This double gear is the middle reduction in three small gearboxes of a floor robot: two for wheels, one for a side brush. 900,000 are needed a year.

It spins on a fixed 2 mm steel pin between thrust faces at z 2.5 and 11.9 (mm, from the case's outer face). It is driven by an acetal pinion of module 0.6 with 12 teeth, shift +0.3, 18.6 away, at z 6.2 to 11.7. Below that pinion is its own large wheel, radius 12.35, up to z 6.2.

It drives an acetal gear of module 0.8, shift -0.3, at z 2.7 to 7.2: 42 teeth at 21.6 away for the wheels, 36 teeth at 19.2 for the brush. Above that gear the brush's shaft is 7.2 across.

A jammed wheel puts 0.23 N m on your part; normal speed is 300 to 510 rpm. Grease only at assembly.

The distances settle the teeth. At 18.6 mm a 12-tooth pinion of module 0.6 needs a partner with 50; at 21.6 and 19.2 mm the output gears both need 12 teeth of module 0.8. The shifts mirror those of the mates.

Both mates are acetal, so I mould this gear in PA6: unlike plastics wear less on each other.

The large gear sits at z 7.7 to 11.7, above the output gear. Its tip radius of 15.4 clears the brush's shaft by about 0.2 mm, the tightest spot. The small teeth fill z 2.7 to 7.7 and pass the neighbour's large wheel with 0.4 mm to spare.

A jam puts 0.23/0.0048 = 48 N on a small tooth, some 44 MPa at its root with a form factor of 0.3. Moist PA6 takes that only briefly, so a stall must be cut off.

A recess 2 mm deep thins the web to 2 mm, so that the gear shrinks evenly. The bore is 2.1 mm.

CAD program (FreeCAD, mm):

```python
"""Second cluster gear."""

from math import acos, cos, degrees, pi, radians, sin, tan
import FreeCAD as App
import Part
from FreeCAD import Vector

CASE_H = 12.5
LAYER_A, LAYER_B = (2.7, 7.2), (7.7, 11.7)
PIN_D = 2
PINION, SHIFT = 12, 0.3
STAGE_2 = (0.6, 50)
WHEEL_STAGE = (0.8, 42)


def polar(radius, angle):
    return Vector(radius * cos(radians(angle)), radius * sin(radians(angle)), 0)


def teeth(module, count, shift, gap_first=False):
    """Involute spur teeth, 20 degrees, with the backlash of moulded gears."""
    pressure = radians(20)
    pitch = module * count / 2
    base, tip, root = pitch * cos(pressure), pitch + module * (1 + shift), pitch - module * (1.25 - shift)
    foot = max(base, root)

    def half(radius):
        roll = acos(base / radius)
        return degrees((pi / 2 + 2 * shift * tan(pressure) - 0.1) / count + tan(pressure) - pressure - tan(roll) + roll)

    edges = []
    for k in range(count):
        middle = 360 / count * (k + gap_first / 2)
        rise = [polar(r, middle - half(r)) for r in (foot, (foot + tip) / 2, tip)]
        fall = [polar(r, middle + half(r)) for r in (tip, (foot + tip) / 2, foot)]
        root_start = polar(root, middle - half(foot))
        root_end = polar(root, middle + half(foot))
        root_next = polar(root, middle + 360 / count - half(foot))
        if root < foot:
            edges.append(Part.makeLine(root_start, rise[0]))
        edges.append(Part.Arc(*rise).toShape())
        edges.append(Part.makeLine(rise[-1], fall[0]))
        edges.append(Part.Arc(*fall).toShape())
        if root < foot:
            edges.append(Part.makeLine(fall[-1], root_end))
        edges.append(Part.makeLine(root_end, root_next))
    return Part.Face(Part.Wire(edges))


def pad(face, start, end):
    return face.translated(Vector(0, 0, start)).extrude(Vector(0, 0, end - start))


def dish(gear_root, hub, face, depth):
    """Core that hollows a gear between hub and rim, from its top face."""
    bottom = Vector(0, 0, face - depth)
    core = Part.makeCylinder(gear_root - 1.6, depth, bottom)
    return core.cut(Part.makeCylinder(hub / 2, depth, bottom))


def root_of(stage):
    return stage[0] * (stage[1] / 2 - 1.25 - SHIFT)


wheel = pad(teeth(*STAGE_2, -SHIFT, True), *LAYER_B)
wheel = wheel.cut(dish(root_of(STAGE_2), 6.4, LAYER_B[1], 2))
pinion = pad(teeth(WHEEL_STAGE[0], PINION, SHIFT), LAYER_A[0], LAYER_B[0])
part = wheel.fuse(pinion).removeSplitter()
part = part.cut(Part.makeCylinder((PIN_D + 0.1) / 2, CASE_H))

result = part
Part.show(result)
```
